Behind this small door in a patrol robot's tail are the charging socket and switches. Origin in the middle of the opening's outer face, y up, z outward.

- Opening: 176 × 46 mm, corner radius 5, in a wall 3 mm thick.
- Hinge: two fixed 2 mm pins on the line y −10, z −5, each reaching 6 mm inward from x ±88.
- Frame: fixed behind the wall, from z −3 to −6. Its top bar, from y 20 up, stops the door flush and gives the cam its hold. Two ledges, at x ±82 to ±88, y −12 to −4 and z −9.5 to −15.5, stop the door when it is open.
- Latch: a 5 mm stud at (0, 14), turned with a coin. Behind the door it carries a cam 10 mm wide, between z −6.1 and −8.1, which points up when shut and to the left (−x) when open.
- The door must stop the cam at both ends of its quarter turn.
- Unlatched, the door falls open through 90° by its own weight.
- Flush when shut, painted, outdoors. 150 a year.

A thin plate with hinge lugs, cross bores and two cam stops would need a mould with slides. At 150 a year it is printed in resin in one piece and painted.

The plate is 175 × 44.1 × 3 mm. Gaps are 0.5 mm at the top and sides but 1.4 mm at the bottom. The hinge lies above the lower edge, so that edge swings inward on a radius of 12.6 mm, and the wall is 13 mm from the hinge line. With a gap of 0.5 mm the radius would be 13.5 and the door would jam.

Two lugs 6 mm wide reach back round the pins, with 2.3 mm bores. The plate's middle lies above and outside the hinge, so it tips open unaided.

Behind the plate stand two blocks as deep as the cam's rear face. One meets the cam's right flank when it points up, the other its lower flank when it points left. The stud's hole is 5.3 mm.

The model, in build123d:

```python
"""Charge door."""

import math
from build123d import *

WALL = 3  # of the tail, and of the door's plate
SEAM = 0.5  # gap at the door's top and sides
DOOR_SIZE = (176, 46)
LATCH_Y = 14
DOOR_FRAME_T, DOOR_HINGE, DOOR_LUG, DOOR_PIN, DOOR_LOW_GAP = 3, (-10, -5), 6, (2, 12), 1.4  # the hinge lies under the door's middle and behind its face
DOWN = (Align.CENTER, Align.CENTER, Align.MAX)
SIDES = (-1, 1)  # left, right


def inset_by(corners, inset):
    """An anticlockwise polygon of (x, y) or (x, y, radius) with its sides moved inward, all alike or each by its own amount."""
    insets, out = inset if isinstance(inset, list) else [inset] * len(corners), []
    for k, corner in enumerate(corners):
        before, here, after = (Vector(*corners[(k + i) % len(corners)][:2]) for i in (-1, 0, 1))
        a, b = (here - before).normalized(), (after - here).normalized()
        turn = a.cross(b).Z
        spot = here + (b * insets[k - 1] - a * insets[k]) / turn
        radius = corner[2] - math.copysign(1, turn) * (insets[k - 1] + insets[k]) / 2 if len(corner) > 2 and corner[2] else 0
        out.append((spot.X, spot.Y, max(radius, 0)))
    return out


def outline(corners, inset=0):
    """A face through the corners, each rounded by its radius."""
    corners, ends, edges = inset_by(corners, inset), [], []
    for k, (_, _, radius) in enumerate(corners):
        before, here, after = (Vector(*corners[(k + i) % len(corners)][:2]) for i in (-1, 0, 1))
        a, b = (before - here).normalized(), (after - here).normalized()
        half = math.radians(a.get_angle(b)) / 2
        reach = radius / math.tan(half)
        ends.append((here + a * reach, here + (a + b).normalized() * (radius / math.sin(half) - radius), here + b * reach))
    for (start, middle, end), following in zip(ends, ends[1:] + ends[:1]):
        if (end - start).length > 1e-6:
            edges.append(Edge.make_three_point_arc(start, middle, end))
        edges.append(Edge.make_line(end, following[0]))
    return Face(Wire(edges))


def rectangle(x0, x1, y0, y1, radius=0):
    return [(x0, y0, radius), (x1, y0, radius), (x1, y1, radius), (x0, y1, radius)]


def bores(places, d, depth):
    """Holes that start at each place and run down its z axis."""
    with BuildPart() as holes:
        with Locations(*places):
            Cylinder(d / 2, depth, align=DOWN)
    return holes.part


def facing(at, way, x=None):
    """A place whose z axis points that way."""
    return Location(Plane(origin=at, z_dir=way, x_dir=x))


LATCH_D = 5
LATCH_GRIP = WALL + DOOR_FRAME_T + 0.1
CAM_T = 2
CAM_W = 10
DOOR_PINS = [facing((side * (DOOR_SIZE[0] / 2 + DOOR_LUG), *DOOR_HINGE), (side, 0, 0)) for side in SIDES]

(x, y), (hinge_y, hinge_z), lug, cam = (size / 2 for size in DOOR_SIZE), DOOR_HINGE, DOOR_LUG, CAM_W / 2
with BuildPart() as door:
    extrude(outline(rectangle(SEAM - x, x - SEAM, DOOR_LOW_GAP - y, y - SEAM, 5 - SEAM)), amount=-WALL)
    with Locations(*[(side * (x - SEAM - lug / 2), hinge_y) for side in SIDES]):
        Box(lug, lug, lug / 2 - hinge_z, align=DOWN)
    for stop in (rectangle(cam, cam + 8, 2, 5.5), rectangle(-10, -2, -cam - 5, -cam)):  # the cam meets them shut and open
        extrude(Pos(0, LATCH_Y) * outline(stop), amount=-LATCH_GRIP - CAM_T)
    add(bores(DOOR_PINS, DOOR_PIN[0] + 0.3, 3 * lug), mode=Mode.SUBTRACT)
    add(bores([(0, LATCH_Y)], LATCH_D + 0.3, WALL), mode=Mode.SUBTRACT)

result = door.part
```
